Rain and dust must stay out of a wall-hung solar inverter where its cast cover meets its housing. This part seals that joint.

- The cover has a groove 7.6 mm wide. Its centreline is a rectangle of 457 x 389 mm with corners of 17.5 mm radius.
- The housing's rim, 3.6 mm wide, faces the groove on the same line. Metal stops hold it 2.7 mm from the groove's floor.
- Eight screws close the cover, up to 244 mm apart. The cover must not bow between them.
- IP65, outdoors, for years.
- The cover comes off for repairs, and the seal must then stay in its groove.
- Yearly need: 20,000.

With screws up to 244 mm apart, the seal has to yield to little force, or it would push the cover off between them. I therefore use closed-cell EPDM foam, which is soft and does not soak up water.

It is 4 mm thick. The stops leave 2.7 mm, so it is squeezed by (4 - 2.7) / 4 = 33%. At 6 mm wide it overlaps the 3.6 mm rim by about 1.2 mm on either side, which allows for the cover sitting slightly off centre. The groove leaves 0.8 mm free on each side for laying it in.

The frame is cut whole from sheet on a steel-rule die, 463 x 395 mm outside. The middle of the sheet is offcut, but there is no butt joint that could leak. The sheet is self-adhesive, so the seal stays with the cover when that is taken off.

CAD program (build123d, mm):

```python
"""Cover seal. Endless frame of closed-cell foam that the tub's land presses in by a third"""

from build123d import *

SEAL_W = 6
SEAL_T = 4
TUB_W, TUB_H, TUB_R = 458, 390, 18  # outside, at the flange
SEAL_LINE = (TUB_W - 1, TUB_H - 1, TUB_R - 0.5)
CUT = Mode.SUBTRACT


def rounded(w, h, r, grow=0):
    """A rounded rectangle, slot or circle, grown all round."""
    w, h, r = w + 2 * grow, h + 2 * grow, max(r + grow, 0.2)
    with BuildSketch() as sketch:
        if 2 * r < min(w, h) - 0.01:
            RectangleRounded(w, h, r)
        elif w == h:
            Circle(w / 2)
        else:
            SlotOverall(max(w, h), min(w, h), rotation=90 * (h > w))
    return sketch.sketch


def tapered(sketch, z0, z1, slope=0):
    """A sketch extruded from z0 to z1, narrowing by the slope on its way."""
    with BuildPart() as block:
        extrude(Pos(0, 0, z0) * sketch, amount=abs(z1 - z0), dir=(0, 0, z1 - z0))
        if slope:
            draft(block.faces().filter_by(Plane.XY, reverse=True), Plane((0, 0, z0), z_dir=(0, 0, z1 - z0)), slope)
    return block.part


def band(w, h, r, width, z0, z1, slope=0):
    """A closed rib, groove or gasket along a rounded rectangle."""
    with BuildSketch() as loop:
        add(rounded(w, h, r, width / 2))
        add(rounded(w, h, r, -width / 2), mode=CUT)
    return tapered(loop.sketch, z0, z1, slope)


with BuildPart() as seal:
    add(band(*SEAL_LINE, SEAL_W, 0, -SEAL_T))

result = seal.part
```
